A drone's rudder turns on a 2 mm carbon wire, ±25 degrees. Two small supports carry that wire from the fin. Design the support.

The wire's axis is the datum. The fin's rear post is a 3 mm plywood web with its rear face 6.5 ahead of the wire. It has a slot for each support, 3.9 across the fin and 2.2 along the wire, and there is free space in front of it. The rudder's rounded nose has a 5 mm radius and is cut out round each support: 3.15 mm of room round the wire's axis, open toward the post, and 2.6 along it at one support and 4.8 at the other.

When the servo pulls its hardest, the nearer support takes about 60 N, most of it fore and aft. The wire turns in it all day, outdoors, without grease. 300 a year.

The support is a small flat plate with a bearing hole, so I laser it from 2 mm phenolic laminate. That is stiff, needs no grease against carbon, and doesn't swell in damp air as nylon would. The laser chars its edges, so I cut the hole at 1.8 and drill it out to 2.2 for a clean bearing. The fumes hold phenol and formaldehyde and must be drawn off.

Round the wire it is a 2.65 mm radius with a 2.2 hole. That leaves a 1.55 wall and clears the rudder's cut-out by half a millimetre at rest. Between the wire and the post the plate is a little lower than the round end, 4.9 instead of 5.3. At 5.3 it would clear the cut-out by only 0.1 at full throw. The wire's play in the hole is 0.1 too, so there the air could press the rudder onto the plate, and it would rub. At 4.9 the gap is 0.3. At 60 N the hole bears 60 / (2 x 2) = 15 MPa.

The plate keeps its height of 4.9 up to the post, where two shoulders stop against the plywood and set the wire's distance. From there a tongue 3.7 high goes through the slot and stands 4 mm out in front, so glue can hold it on both faces of the post. Under 60 N straight fore and aft the tongue sees 8 MPa. If all of it came across the fin, it would bend the tongue at the post: 60 x 6.5 / (2 x 3.7² / 6) = 85 MPa. The laminate breaks at about 100, so that holds too, but with little to spare.

The model, in build123d:

```python
"""Rudder hinge tab."""

import math
from build123d import *

EDGE = 0.6  # half the thickness of a trailing edge
BOND = 0.1  # glue line round a tube or a frame
LIP = 1  # a frame's lip locates it in the skin's window
PLY = 3
ROUTED_R = 1.8  # inside corners of a routed opening
REAMED = 0.03  # play of a pin in its reamed hole
HINGE_WIRE = 2
TAB_T = 2
HORN_T = 1.5
HORN_R = 18
LINK = 75
CLEVIS_PIN = 2
BAY_X = (-19, 31)
BAY_Y = (-42, 15)
BAY_R = 4
FIN_ROWS = ((-128, 1376, 1457, 3), (-121, 1346, 1457, 9), (-96, 1317, 1458, 14), (-25, 1270, 1459, 20), (0, 1265, 1459.5, 21), (25, 1268, 1460, 21),
            (140, 1304, 1461, 17.5), (252, 1340, 1461.5, 13.5), (268, 1348, 1461.5, 9), (275, 1364, 1461.5, 3))
RUDDER_AT, RUDDER_R, RUDDER_TABS, RUDDER_HORN = (1421, 0), 5, (66, 224), 110
FIN_RIBS = (-95, 44, 243)


def along(rows, at):
    """The row at a station, on curves that pass through the rows and never overshoot them."""
    rates = [[(v - u) / (b[0] - a[0]) for u, v in zip(a, b)] for a, b in zip(rows, rows[1:])]
    slopes = [rates[0], *([2 * p * q / (p + q) if p * q > 0 else 0 for p, q in zip(a, b)] for a, b in zip(rates, rates[1:])), rates[-1]]
    k = min(max(sum(r[0] <= at for r in rows) - 1, 0), len(rows) - 2)
    h = rows[k + 1][0] - rows[k][0]
    t = (at - rows[k][0]) / h
    return [(1 + 2 * t) * (1 - t) ** 2 * a + t * (1 - t) ** 2 * h * p + t * t * (3 - 2 * t) * b + t * t * (t - 1) * h * q
            for a, b, p, q in zip(rows[k], rows[k + 1], slopes[k], slopes[k + 1])]


def foil(s, thick, camber):
    """Height of a NACA four-digit surface over its chord at the share s; the lower surface has the camber turned round."""
    half = 5 * (0.2969 * math.sqrt(s) - 0.126 * s - 0.3516 * s ** 2 + 0.2843 * s ** 3 - 0.1036 * s ** 4)
    mean = s * (0.8 - s) / 0.16 if s < 0.4 else (1 - s) * (s + 0.2) / 0.36
    return thick * (half + camber * mean) + EDGE * s


def surface(row, x, camber, side):
    """z of the upper (side 1) or lower surface of a row at x."""
    return side * foil((x - row[1]) / (row[2] - row[1]), row[3], side * camber)


def panel_of(x, y, r=0.0):
    """A rectangle between these limits, with corners of radius r."""
    x, y = sorted(x), sorted(y)
    with BuildSketch() as sketch:
        with Locations((sum(x) / 2, sum(y) / 2)):
            RectangleRounded(x[1] - x[0], y[1] - y[0], r) if r else Rectangle(x[1] - x[0], y[1] - y[0])
    return sketch.sketch


def skin_plane(rows, camber, x, y, span):
    """The lower skin's plane between x + span[0] and x + span[1], with its origin at x and its z inward."""
    z0, z1 = (surface(along(rows, y), x + d, camber, -1) for d in span)
    slope = (z1 - z0) / (span[1] - span[0])
    return Location((x, y, z0 - slope * span[0]), (0, -math.degrees(math.atan(slope)), 0))


def bay_outline(grow=0.0):
    return panel_of((BAY_X[0] - grow, BAY_X[1] + grow), (BAY_Y[0] - grow, BAY_Y[1] + grow), BAY_R + grow)


class Flap:
    """An aileron or the rudder, with the bay of its servo in the lower or starboard skin."""

    def __init__(self, rows, camber, at, r, ribs, tabs, horn):
        self.rows, self.camber, self.at, self.r, self.tabs, self.horn = rows, camber, at, r, tabs, horn
        self.span = (ribs[0] + PLY, ribs[1])
        self.edge = at[0] - r / 2 - 1  # where the skins end
        self.web = at[0] - r - 1.5  # the web's rear face
        self.hinge = Pos(at[0], 0, at[1])
        self.bay = skin_plane(rows, camber, at[0] - LINK, horn, BAY_X)

    def cut(self):
        return panel_of((self.edge, self.at[0] + 100), self.span, ROUTED_R)

    def window(self):
        return Pos(self.bay.position.X, self.horn) * bay_outline(LIP + BOND)


RUDDER = Flap(FIN_ROWS, 0, RUDDER_AT, RUDDER_R, FIN_RIBS[1:], RUDDER_TABS, RUDDER_HORN)
HORN_FOOT = (6, 22)


def make_horn():
    """The rudder's horn, drawn in x and y about the hinge line; the support doesn't use it."""
    with BuildPart() as horn:
        with BuildSketch():
            Polygon((HORN_FOOT[0], 0), (HORN_FOOT[0], -10), (-1.8, 2.4 - HORN_R), (1.3, -2.7 - HORN_R), (HORN_FOOT[1], -10.5), (HORN_FOOT[1], 0), align=None)
            with Locations((0, -HORN_R)):
                Circle(3)
                Circle((CLEVIS_PIN + REAMED) / 2, mode=Mode.SUBTRACT)
        extrude(amount=HORN_T)
    return horn.part


horn = make_horn()
flap = RUDDER

web, r = flap.web - flap.at[0], flap.r / 4 + 1.4
with BuildPart() as tab:
    with BuildSketch():
        Circle(r)
        add([panel_of((web, 0), (0.2 - r, r - 0.2)), panel_of((web - PLY - 4, 0), (0.8 - r, r - 0.8))])  # lower than the round end, to clear the rudder at full throw
        Circle(HINGE_WIRE / 2 + 0.1, mode=Mode.SUBTRACT)
    extrude(amount=TAB_T)

result = tab.part
```
